The longest fastener of a children's building set, used for a toy robot's shoulders, antenna and hand.

- Its thread runs in the set's nuts: single start, right-hand, 8 mm outside, 2 mm pitch, 6.5 mm root. A nut is 5 mm thick.
- Stacks to clamp: 21 mm with one nut at the antenna, 14.2 mm with two nuts at a shoulder and 15.4 mm with one at the hand.
- The set's driver fits a 5.5 mm square socket.
- The head bears on soft panels with 8.5 mm holes and must not sink in.
- Preload is 60 N, and arms turn on the bolt itself.
- Safe for fingers, with no metal.

400,000 a year are needed.

The antenna sets the length: 21 + 5 = 26 mm, and a 30 mm shank leaves 4 mm for the chamfered tip to find the nut. A shoulder with its two nuts takes 24.2 mm of it.

The head is 14.5 mm across, to spread the load on soft panels, and 5.5 mm high, for a socket 3.5 mm deep. Its edge is rounded by 1.5 mm.

A solid 8 mm shank in ABS would cool slowly and sink, so it is hollow: a 4 mm core from the socket and a 3.5 mm one from the tip. They stop 1.5 mm short of each other, which avoids one long, thin pin. At the thread's root π/4 × (6.5² − 4²) = 21 mm² remains, so 60 N gives 3 MPa.

Two jaws form the thread, and its sloping flanks let them draw off sideways. Nothing has to unscrew in the mould.

CAD program (build123d, mm):

```python
"""Long bolt."""

from functools import cache
from build123d import *

DRAFT = 0.6
THREAD_D, THREAD_PITCH, ROOT_D = 8, 2, 6.5
GROOVE_BASE, GROOVE_MOUTH, THREAD_START = 0.5, 1.6, 3.7
HEAD_D, HEAD_H, HEAD_EDGE = 14.5, 5.5, 1.5
SOCKET, SOCKET_DEPTH, CORE_D, CORE_DEPTH = 5.5, 3.5, 4, 20
TIP_WALL, TIP_CHAMFER, TIP_CORE_D = 1.5, 0.9, 3.5
LONG = 30
UNDER = (Align.CENTER, Align.CENTER, Align.MAX)


def flank(radius):
    """Half the groove's width at a radius."""
    root, mouth = ROOT_D / 2, THREAD_D / 2 + 0.2
    return (GROOVE_BASE + (GROOVE_MOUTH - GROOVE_BASE) * (radius - root) / (mouth - root)) / 2


@cache
def thread_groove():
    """One turn of the right-handed groove."""
    with BuildPart() as turn:
        with BuildLine():
            Helix(THREAD_PITCH, THREAD_PITCH, THREAD_D / 2)
        with BuildSketch(Plane.XZ):
            root, out = ROOT_D / 2, THREAD_D / 2 + 0.2
            Polygon((root, -flank(root)), (out, -flank(out)), (out, flank(out)), (root, flank(root)), align=None)
        sweep(is_frenet=True)
    return turn.part


def threaded_shank(length):
    """A shank from z = 0 down, threaded to a pitch short of its root."""
    with BuildPart() as shank:
        Cylinder(THREAD_D / 2, length, align=UNDER, rotation=(0, 0, 90))
        chamfer(shank.edges().sort_by(Axis.Z)[0], TIP_CHAMFER)
        for turn in range(int(length / THREAD_PITCH) + 1):
            with Locations((0, 0, -THREAD_START - turn * THREAD_PITCH)):
                add(thread_groove(), mode=Mode.SUBTRACT)
    return shank.part


length = LONG

with BuildPart() as part:
    with BuildSketch():
        Circle(HEAD_D / 2)
    extrude(amount=HEAD_H, taper=1)
    fillet(part.edges().sort_by(Axis.Z)[-1], HEAD_EDGE)
    add(threaded_shank(length))
    with BuildSketch(Plane.XY.offset(HEAD_H)):
        RectangleRounded(SOCKET, SOCKET, 0.6)
    extrude(amount=-SOCKET_DEPTH, taper=1, mode=Mode.SUBTRACT)
    with BuildSketch(Plane.XY.offset(HEAD_H - SOCKET_DEPTH)):
        Circle(CORE_D / 2)
    solid = HEAD_H - SOCKET_DEPTH + length - TIP_WALL
    extrude(amount=-min(solid, CORE_DEPTH), taper=DRAFT, mode=Mode.SUBTRACT)
    if solid > CORE_DEPTH:  # a long shank is cored from its tip as well
        with BuildSketch(Plane.XY.offset(-length)):
            Circle(TIP_CORE_D / 2)
        extrude(amount=solid - CORE_DEPTH, taper=DRAFT, mode=Mode.SUBTRACT)

result = part.part
```
